In a robot's forearm a servo motor sits on one side and the toothed belt that it drives runs near the other. Design the shaft that joins them. Twelve a year.

- Datum: the motor's flange face; distances run along the axis, away from the motor.
- Motor shaft: 24 mm in diameter, 50 mm long, with an 8 mm wide key that stands out 3 mm, from 16 to 49 mm.
- Belt pulley: 24 mm keyed bore (8 mm key, 36 mm long), 43.5 mm long, starting at 150 mm. It slides on from the far end, and an M5 set screw in its hub, at 156 mm, then bears on the key and holds it in place.
- A 6004 ball bearing (20 x 42 x 12) in the casting supports the far end, from 238 to 250 mm.
- Peak torque 23 N m; the belt then pulls sideways with about 1.1 kN at 177 mm. Speed up to 3,650 rpm.
- The joint to the motor must not creep along the shaft, and must come apart for service.

If the motor's own bearings carried this belt, 1.1 kN at 177 mm would bend its shaft by 195 N m. With a bearing at the far end, the worst moment is 1.1 × 177 × 67 / 244 = 53 N m, which is about 50 MPa at the pulley's key seat. Steel C45 is enough without hardening.

It is turned in one piece, 238 mm long, with its diameters stepping down from the motor: 40 mm for the socket, 30 between, 24 under the pulley and 20 in the bearing. The pulley can so be slid on and the bearing pressed on from the far end, and the step at 150 mm locates the pulley.

The socket is 24.02 mm, a close sliding fit, and 42 mm deep. It leaves 8 mm of wall. An open slot of 8.04 mm goes through that wall for the motor's key. Opposite it an M8 set screw bears on the motor's shaft and stops creep. The pulley's key lies in a closed seat 4 mm deep, so it can't wander.

The part in build123d (millimetres):

```python
"""Quill. z = 0 is the motor's flange face, and the shaft lies toward -z: the brief's 150 mm is z = -150."""

import math
from typing import NamedTuple
from build123d import *

PITCH = {3: 0.5, 4: 0.7, 5: 0.8, 6: 1, 8: 1.25, 10: 1.5, 12: 1.75, 14: 2, 16: 2, 20: 2.5, 24: 3}
LEAD = 0.5  # lead-in chamfer of bores, spigots and shaft ends
BALL_FIT = 0.012  # mean interference with the bearing's ring, drawn on top of 20 mm; the seat is ground to k5, 20.002 to 20.011
ELBOW_MOTOR_Y = 100
ELBOW_BELT_Y = -62
QUILL_BOSS_Y = -150


class Servo(NamedTuple):
    side: float
    length: float
    pcd: float
    screw: int
    pilot: float
    shaft: float
    reach: float  # the shaft's length
    flange: float = 14


class Reducer(NamedTuple):
    flange: float
    thick: float
    body: float
    length: float
    pilot: float
    sunk: float  # how far the pilot goes into its seat
    screws: tuple  # number, pitch circle, thread
    carrier: float
    face: float  # the output face, from the mounting face
    output: tuple  # number, pitch circle, thread
    input: float


class Pulley(NamedTuple):
    pitch: float
    teeth: int
    hub: float
    width: float  # the belt's

    @property
    def length(self):
        return self.hub + self.width + PULLEY_FLANGE


ELBOW_SERVO = Servo(138, 275, 165, 10, 110, 24, 50)
A3_GEAR = Reducer(280, 22, 236, 92, 210, 8, (12, 260, 10), 180, 110, (12, 130, 12), 24)
ELBOW_PULLEY = Pulley(8, 24, 12, 30)
PULLEY_FLANGE = 1.5
CENTRE = [(0, 0)]
CUT = Mode.SUBTRACT


def oblong(u0, u1, v0, v1, radius=0):
    return [(u0, v0, radius), (u1, v0, radius), (u1, v1, radius), (u0, v1, radius)]


def on(way, level, points=CENTRE, frame=Location()):
    """Places that look along way ("+X" to "-Z") at that level; a point gives the other two coordinates, in the order x, y, z."""
    k = "XYZ".index(way[1])
    out = [int(way[0] + "1") * (i == k) for i in range(3)]
    return [frame * Location(Plane((*p[:k], level, *p[k:]), (0, 1, 0) if k == 0 else (1, 0, 0), out)) for p in points]


def outline(points):
    """A face in the XY plane through corners (u, v), or (u, v, radius) where they are rounded."""
    edges, turns = [], []
    for before, (u, v, *radius), after in zip([points[-1], *points[:-1]], points, [*points[1:], points[0]]):
        here = Vector(u, v)
        a, b = (Vector(*before[:2]) - here).normalized(), (Vector(*after[:2]) - here).normalized()
        if radius and radius[0]:
            half = math.acos(a.dot(b)) / 2
            back = radius[0] / math.tan(half)
            turns.append((here + a * back, here + (a + b).normalized() * (radius[0] / math.sin(half) - radius[0]), here + b * back))
        else:
            turns.append((here,))
    for turn, following in zip(turns, [*turns[1:], turns[0]]):
        if len(turn) == 3:
            edges.append(Edge.make_three_point_arc(*turn))
        if (following[0] - turn[-1]).length > 1e-6:
            edges.append(Edge.make_line(turn[-1], following[0]))
    return Face(Wire(edges))


def teardrop(a, ra, b, rb):
    """The face that a band round two circles encloses."""
    a, b = Vector(*a), Vector(*b)
    way = (b - a).normalized()
    left, right = (way.rotate(Axis.Z, side * math.degrees(math.acos((ra - rb) / (b - a).length))) for side in (1, -1))
    return Face(Wire([Edge.make_three_point_arc(a + left * ra, a - way * ra, a + right * ra), Edge.make_line(a + right * ra, b + right * rb),
                      Edge.make_three_point_arc(b + right * rb, b + way * rb, b + left * rb), Edge.make_line(b + left * rb, a + left * ra)]))


def across(axis, level):
    """The sketch plane across an axis, with the other two coordinates as u and v."""
    return {"X": Plane.YZ.offset(level), "Y": Plane.XZ.offset(-level), "Z": Plane.XY.offset(level)}[axis]


def slab(axis, start, end, shape, mode=Mode.ADD):
    """Extrudes a face, or the outline through some corners, along an axis."""
    face = shape if isinstance(shape, Face) else outline(shape)
    extrude(across(axis, start) * face, end - start, dir=[float(axis == k) for k in "XYZ"], mode=mode)


def turn(profile, mode=Mode.ADD):
    """Revolves corners (radius, z) about the z axis."""
    revolve(Plane.XZ * outline(profile), Axis.Z, mode=mode)


def stepped(start, outside, inside=(), lead=LEAD):
    """The profile of a turned piece from steps (diameter, z of the step's end), with a chamfer on every outer corner."""
    def flank(steps):
        ends = [start, *(z for _, z in steps)]
        return [(d / 2, z) for (d, _), z0, z1 in zip(steps, ends, ends[1:]) for z in (z0, z1)]
    points, out = flank(outside) + flank(inside or [(0, outside[-1][1])])[::-1], []
    for before, here, after in zip([points[-1], *points[:-1]], points, [*points[1:], points[0]]):
        a, b = Vector(*before) - Vector(*here), Vector(*after) - Vector(*here)
        if lead and here[0] and a.cross(b).Z < 0 and min(a.length, b.length) > 2 * lead:
            out += [(here[0] + w.normalized().X * lead, here[1] + w.normalized().Y * lead) for w in (a, b)]
        else:
            out.append(here)
    return out


class Cut(NamedTuple):
    """A machined feature at some places, whose z points out of the metal."""
    kind: str
    places: list
    d: float
    depth: float
    lead: float = 0
    fine: float = 0  # the pitch of a fine thread


def cut_grooves(grooves):
    for root, start, end in grooves:
        turn(oblong(root / 2, root / 2 + 5, start, end), CUT)


def taps_through(places, d, depth):
    return Cut("tap through", places, d, depth)


def cutter(cut):
    """What a cut takes away at one place."""
    r, depth = cut.d / 2, cut.depth
    if cut.kind == "slot":
        return Solid.extrude(teardrop((0, -cut.lead / 2), r, (0, cut.lead / 2), r), (0, 0, -depth))
    if cut.kind in ("face", "seat", "spot"):
        side = [(r, 0), (r, depth - cut.lead), (r + cut.lead, depth)] if cut.lead else [(r, 0), (r, depth)]
    elif cut.kind == "tap":
        core = r - PITCH[cut.d] / 2
        side = [(core, -depth - 3 * PITCH[cut.d]), (core, -depth), (r, -depth), (r, 0)]
    elif cut.kind == "ream":
        side = [(r - 0.04, -depth - 0.3 * cut.d - 2), (r - 0.04, -depth), (r, -depth), (r, 0)]
    elif cut.lead:
        side = [(r, -depth), (r, r - cut.lead / 2), (cut.lead / 2, 0)]
    else:
        side = [(r, -depth), (r, 0)]
    return Solid.revolve(Plane.XZ * outline([(0, side[0][1]), *side, (0, side[-1][1])]), 360, Axis.Z)


def machine(cuts):
    for cut in cuts:
        tool = cutter(cut)
        add([tool.moved(place) for place in cut.places], mode=CUT)


def cut_key_seats(seats):
    for floor, top, width, start, end in seats:
        slab("X", floor, top, teardrop((0, start), width / 2, (0, end), width / 2), CUT)


QUILL_END = QUILL_BOSS_Y - ELBOW_MOTOR_Y
QUILL_SEAT = 20 + BALL_FIT
QUILL_SHOULDER, QUILL_HEAD, QUILL_SCREW_Z = ELBOW_BELT_Y + ELBOW_PULLEY.hub - ELBOW_MOTOR_Y, 40, -32
QUILL = stepped(QUILL_END, [(QUILL_SEAT, QUILL_END + 12), (A3_GEAR.input - 0.02, QUILL_SHOULDER), (30, -62), (QUILL_HEAD, -12)],
                [(0, -ELBOW_SERVO.reach - 4), (ELBOW_SERVO.shaft + 0.02, -12)])
QUILL_JIG = [taps_through(on("-X", -QUILL_HEAD / 2, [(0, QUILL_SCREW_Z)]), 8, 12)]
QUILL_SLOTS = [(8, A3_GEAR.input / 2, 8, QUILL_SHOULDER - 35, QUILL_SHOULDER - 7), (11, QUILL_HEAD / 2, 8.04, 1 - ELBOW_SERVO.reach, -10)]
profile = QUILL
cuts = QUILL_JIG
keys = QUILL_SLOTS
grooves = ()

with BuildPart() as part:
    turn(profile)
    cut_grooves(grooves)
    machine(cuts)
    cut_key_seats(keys)

result = part.part
```
